Inside a toy robot's chest, this piece turns the stroke of a push rod into the swing of an arm, 40 to 45 degrees in all from a crank throw of 3.4 mm, and lets the arm slip at about 18 mN·m when a child holds it. Along the shoulder axis, from the robot's middle, the rod lies from 8.2 to 10.5 mm with a 4.8 mm eye, ribs of the body form a 9.3 mm bearing from 11.1 to 12.3 mm, and the arm's hub has a flat seat at 32 mm in a 9.1 mm bore; on that seat stands a 4 mm spacer, 7 mm long, under a 6 mm washer, and a 5.7 mm coil spring round it, 5.5 mm long when fitted, pushes outward with 18 N. The first 4 mm from the middle stay free for leads, and the toys need 400,000 a year.

For the swing, the lever must be about 3.4 / sin 22° = 9 mm long, which gives 44 degrees.

One acetal moulding does three jobs: a 2.8 mm thick lever, a 4.6 mm pin for the rod's eye, and a sleeve out to the arm's hub. Acetal slides well in the body's ribs and on the hub. The pin points outward, so the rod goes on from that side, and the ribs then keep it there. At slip the rod pulls only 18 mN·m / 9 mm = 2 N.

The sleeve is 8.8 mm across at the hub and a little wider toward the lever, for draft. Its 6.2 mm bore takes spring and washer from the open end. The 1.5 mm floor at the far end is what the spring clamps on the hub's seat. A 4.3 mm hole in it clears the spacer, so the screw can be tight while the lever still turns.

CAD program (CadQuery, mm):

```python
"""Arm lever. Along z, measured from the robot's middle: the lever, a pin for the rod, and a sleeve whose end rubs on the arm's hub."""

import math
import cadquery as cq

PLAY = 0.2
RIB_DRAFT = 0.6
HUB_SEAT_X = 32
ROD_T = 2.3
ROD_X = 8.2
LEVER_L = 9
LEVER_T = 2.8
LEVER_PIN_D = 4.6
LEVER_D = 8.8
LEVER_FLOOR = 1.5
PIN_X0, PIN_X1 = ROD_X - PLAY, ROD_X + ROD_T + 0.1  # the pin's two ends; it points outward, as does the crank's eccentric at the rod's other end, so that the rod goes on both at once
SPACER_D = 4


def post(start, way, length, d, draft):
    """A round post of diameter d at its start, which narrows by the draft."""
    end = d / 2 - length * math.tan(math.radians(draft))
    return cq.Workplane(obj=cq.Solid.makeCone(d / 2, end, length, cq.Vector(*start), cq.Vector(*way)))


def turned(profile, x=0):
    """A profile of (radius, height), revolved about the upright axis at x."""
    return cq.Workplane("XZ", origin=(x, 0, 0)).polyline(profile).close().revolve(360, (0, 0), (0, 1))


r, pin = LEVER_D / 2, LEVER_PIN_D / 2
lever = cq.Workplane("XY", origin=(0, 0, PIN_X0 - LEVER_T))
result = (
    lever.circle(r + 1.2).extrude(LEVER_T)
    .union(lever.center(LEVER_L / 2, 0).slot2D(LEVER_L + 6.4, 6.4).extrude(LEVER_T))
    .union(turned([(0, PIN_X0), (r + 0.18, PIN_X0), (r, HUB_SEAT_X - 0.3), (r - 0.3, HUB_SEAT_X), (0, HUB_SEAT_X)]))
    .union(turned([(0, PIN_X0), (pin, PIN_X0), (pin, PIN_X1 - 0.3), (pin - 0.3, PIN_X1), (0, PIN_X1)], LEVER_L))
    .cut(post((0, 0, HUB_SEAT_X - LEVER_FLOOR), (0, 0, -1), HUB_SEAT_X, 6.2, -RIB_DRAFT))
    .cut(cq.Workplane("XY").circle((SPACER_D + 0.3) / 2).extrude(40))
    .cut(post((LEVER_L, 0, PIN_X1), (0, 0, -1), PIN_X1, 2, RIB_DRAFT))
)
```
